Voltage transformers at 11.5 kV are serviced through an opening in the outer end wall of a switchgear house. This part closes it against rain and hands.

- The opening is 860 mm wide and 640 mm high. Sizes below are from its middle, which is 1810 mm above the ground.
- The wall has six M6 threads: at 0 and ± 445 mm across, each at ± 335 mm in height.
- A flat rubber frame, 1.5 mm thick and 30 mm wide, lies round the opening.
- A pull handle with feet 300 mm apart is welded on, level, 213 mm above the middle. A warning sign of 376 × 266 mm is bonded at the middle.
- One person takes it off, so it may weigh 20 kg at most.
- It stands outdoors for good. We need 40 a year.

A flat plate is enough: the wall is flat, and so are the seal and the sign. It is laser cut from 3.04 mm mild steel and painted after the handle is welded on.

It measures 920 × 700 mm, so it laps the opening by 30 mm all round and covers the whole rubber frame, with the screws in the middle of that lap. The weight is 0.92 × 0.70 × 0.00304 × 7850 = 15.4 kg, which one person can lift by the handle, but only from a platform about 0.6 m high: the handle is 1.81 + 0.21 = 2.02 m above the ground.

The holes are 8.5 mm for M6 screws and studs. The 1.25 mm of play each way takes up errors between two large sheets, and a flanged head of 14 mm still covers the hole.

The cover is to hang on two studs in its upper corners, and four screws hold the rest. With six screws, nothing carries it once they are out, and more than 15 kg can drop on whoever undoes the last one. Nor is it then surely earthed: rubber and paint part it from the wall, and smooth screw heads bear on paint.

The wall's designer is asked for the studs: M6, of stainless steel, in the two upper corner threads, welded from behind, standing out 15 mm and kept free of paint. So far the wall has only threads there, and the cover must not be fitted until the studs are in. Seal, sheet and a serrated flange nut take 1.5 + 3.04 + 6 = 10.5 mm of that. The nuts bite through the cover's paint and earth it. They are undone last, and even then the cover stays on the studs until it is drawn 15 mm off the wall. It hangs 1.25 mm low on them, and is lifted by that much while the nuts are tightened.

Corners are rounded to 10 mm and the edges broken 0.25 mm. The upright sides have no screw over 670 mm; whether the seal stays tight there is to be checked with a hose.

CAD program (FreeCAD, mm):

```python
"""End cover."""

import FreeCAD as App
import Part
from FreeCAD import Vector

T = 3.04  # 11 gauge sheet
EDGE_BREAK = 0.25  # on pieces too large to tumble, cut edges that a hand meets are sanded off before the coat
COVER_EDGE = 15
END_OPENING = (860, 640)
END_BOLTS = [(i * (END_OPENING[0] / 2 + COVER_EDGE), j * (END_OPENING[1] / 2 + COVER_EDGE)) for i in (-1, 0, 1) for j in (-1, 1)]


def holes(shape, d, points, depth):
    return shape.cut([Part.makeCylinder(d / 2, depth, Vector(*p)) for p in points])


def slab(size, thick, radius=3):
    """Extrudes a rectangle with rounded corners."""
    box = Part.makeBox(size[0], size[1], thick, Vector(-size[0] / 2, -size[1] / 2, 0))
    return box.makeFillet(radius, [e for e in box.Edges if e.BoundBox.ZLength > thick / 2])


def break_edges(sheet, size, longer=45):
    """Deburrs the cut edges over a given length; a size of 0 gives the piece as it leaves the machines, before the sander."""
    if not size:
        return sheet
    return sheet.makeChamfer(size, [e for e in sheet.Edges if e.Length > longer])


thick = T
gasket = False
edge = EDGE_BREAK

cover = slab([v + 4 * COVER_EDGE for v in END_OPENING], thick, radius=10)
cover = holes(cover, 8.5, [(*p, 0) for p in END_BOLTS], thick)  # the two in its upper corners are for the studs asked of the wall
if gasket:
    cover = cover.cut(slab(END_OPENING, thick, radius=20))
cover = break_edges(cover, edge)

result = cover
Part.show(result)
```
